One person, in gloves, must be able to lock and free a folding arm without tools; the pin goes in from above. The arm turns about an upright hinge between two 20 mm plates whose outer faces are 348 mm apart. Plates and arm have 26 mm holes in one line, 140 mm from the hinge axis; the arm's own hole is 300 mm long. All of these are painted and may be slightly out of line. When locked, the arm can press sideways with about 2 kNm about the hinge, which is 14 kN at the pin. The machine shakes and swings from a crane, so the pin must not be able to lift out by itself. Rain and sawdust get everywhere. 25 a year.

The two plates share 14 kN, so a 25 mm shank sees only 14 MPa in shear. The diameter comes from the holes instead: 25 in 26 mm passes paint and small misalignment. I choose 42CrMo4 so that the long pin stays straight when it is knocked about, and plate it with zinc against rain.

The shank is 370 mm long and ends 22 mm below the lower plate. A 6.5 mm cross hole, 8 mm under that plate, takes a 6 mm linch pin, which closes by hand and stops the pin from lifting out.

On top is a head of 36 mm diameter, which cannot drop through the hole. It is 50 mm tall and has a 12 mm cross hole for a pressed-in bar handle. The bar's underside is 32 mm above the plate, room for gloved fingers. The 2 mm chamfer at the tip helps it find each hole. All of it is turned in one piece, then drilled across.

The model, in CadQuery:

```python
"""Lock pin."""

import cadquery as cq

FLANGE = 3  # a bush's flange, which is its thrust washer
END_PLAY = 1  # between a flange or an eye and its lug
HINGE_T = 20
LOCK_PIN = 25
LOCK_HEAD, LOCK_HANDLE, HANDLE_Z, LOCK_TAIL = (36, 50), (12, 110), 38, 22
LINCH_AT = 8
LINCH_PIN_D = 6  # pin diameter
ARM_Z = 1592
ARM_H = 280
ARM_LUG_T = 10
HINGE_LEVELS = (ARM_Z - ARM_LUG_T - FLANGE - END_PLAY - HINGE_T, ARM_Z + ARM_H + ARM_LUG_T + FLANGE + END_PLAY)


def drill(d, depth, z):
    """A round hole along x, through the middle of the pin."""
    return cq.Workplane("YZ", origin=(0, 0, z)).circle(d / 2).extrude(depth, both=True)


HINGE_SPAN = HINGE_LEVELS[1] + HINGE_T - HINGE_LEVELS[0]

shank = cq.Workplane("XY").circle(LOCK_PIN / 2).extrude(-HINGE_SPAN - LOCK_TAIL).faces("<Z").edges().chamfer(2)
head = cq.Workplane("XY").circle(LOCK_HEAD[0] / 2).extrude(LOCK_HEAD[1]).faces(">Z").edges().chamfer(2)

result = (
    shank.union(head)
    .cut(drill(LOCK_HANDLE[0], LOCK_HEAD[0], HANDLE_Z))
    .cut(drill(LINCH_PIN_D + 0.5, LOCK_PIN, -HINGE_SPAN - LINCH_AT))
)
```
